A robot's base joint is stopped by a shuttle that a dog on the turning part pushes along a short track. Design that track, 300 a year, for a painted iron base in a dusty shop. All heights are from the flat pad it stands on, about 58 × 298 mm. The shuttle slides on the pad itself. It is 43.5 mm wide and 48 mm long, with a 56 mm crush tube standing out at each end, centred 22 mm up. It must travel 28 mm each way from the middle before a tube meets a solid end, which then takes 100 kN. The shuttle has a ledge along its outer side, 33.75 mm up and about 5 mm wide, by which it can be held down. Its driving horn rises through the top. The dog passes over at 41 mm.

The track is a frame milled from one bar of tempered 42CrMo4, 276 × 55 × 40 mm, so no joint lies in the path of the blow. It ends 1 mm below the dog.

The slot is 44 mm wide, which gives the shuttle 0.25 mm a side. Its length is 48 + 2 × (56 + 28) = 216 mm. A lip 5 mm wide and 6 mm thick overhangs one side and holds the shuttle down, while the rest of the top stays open for the horn.

The ends are 30 mm long. Each has a 16 mm dowel for the blow and two M10 screws to hold it down. If the dowels share the load evenly, 50 kN passes along the side walls to the far one. Their section, lip included, is 470 mm², so this pull is 106 MPa. It would stretch them by 0.11 mm, so the near dowel in fact takes more than half. Even the whole 100 kN is only 500 MPa on its 201 mm², which a hardened dowel bears, so both are hardened. Any sharing needs well-placed holes, so the dowel holes are held to 0.03 mm.

The blow lands 22 mm up, while the dowels hold at the pad, so it also tips the struck end with 100 kN × 22 mm = 2200 N·m. The two screws there stand 16 mm from the outer edge. In class 8.8 they yield at 37 kN each, and so hold 2 × 37 × 16 = 1180 N·m. The side walls carry the other 1020 N·m to the far screws. On their 2930 mm³ that is 350 MPa of bending, or about 460 MPa with the pull. The tempered bar yields at 650 MPa or more, so the frame holds. The screws may stretch, and are renewed with the crushed tube.

The model, in CadQuery:

```python
"""Stop cradle."""

import math
import cadquery as cq

REAM_ROOM = 0.5  # drilled beyond a reamer
CLEAR = {3: 3.4, 4: 4.5, 5: 5.5, 6: 6.6, 8: 9, 10: 11, 12: 13.5, 16: 17.5, 20: 22}


def corners(w, h):
    return [(x * w / 2, y * h / 2) for x in (-1, 1) for y in (-1, 1)]


CRADLE_L = 276
CRADLE_W = 55
CRADLE_H = 40
CRADLE_SCREWS, CRADLE_PINS, CRADLE_DOWEL = corners(33, 244), [(0, -122), (0, 122)], (16, 40)  # the dowels take the blow; each is shut in between two blind holes


def drill_point(d):
    return d / 2 / math.tan(math.radians(59))


def reamer_drill(d):
    return d - 0.3 if d < 13 else round(d) - 0.5


def reamed(d, depth):
    """What a reamed hole takes away, upwards from z = 0."""
    drill, deep = reamer_drill(d), depth + REAM_ROOM
    return (
        cq.Workplane("XZ")
        .polyline([
            (0, -1),
            (d / 2, -1),
            (d / 2, depth),
            (drill / 2, depth),
            (drill / 2, deep),
            (0, deep + drill_point(drill)),
        ])
        .close()
        .revolve(360, (0, 0), (0, 1))
    )


SLOT_W, SLOT_R, LIP_W, LIP_T = 44, 6, 5, 6
SLIDER_L = 48
SLIDER_TRAVEL = 28
CRUSH_L = 60
CRUSH_IN = 4
SLOT_L = SLIDER_L + 2 * (CRUSH_L - CRUSH_IN + SLIDER_TRAVEL)

slot = (
    cq.Workplane("XY", origin=(0, 0, -1))
    .rect(SLOT_W, SLOT_L)
    .extrude(CRADLE_H - LIP_T + 1)
    .edges("|Z")
    .fillet(SLOT_R)
)
window = (
    cq.Workplane("XY", origin=(LIP_W / 2, 0, CRADLE_H - LIP_T - 0.5))
    .rect(SLOT_W - LIP_W, SLOT_L)
    .extrude(LIP_T + 1.5)
    .edges("|Z")
    .fillet(SLOT_R)
)

cradle = (
    cq.Workplane("XY")
    .rect(CRADLE_W, CRADLE_L)
    .extrude(CRADLE_H)
    .faces(">Z")
    .workplane(origin=(0, 0, CRADLE_H))
    .pushPoints(CRADLE_SCREWS)
    .cboreHole(CLEAR[10], 17.5, 11)
    .cut(slot)
    .cut(window)
)

pin_hole = reamed(CRADLE_DOWEL[0], CRADLE_DOWEL[1] / 2)
for x, y in CRADLE_PINS:
    cradle = cradle.cut(pin_hole.translate((x, y, 0)))

result = cradle
```
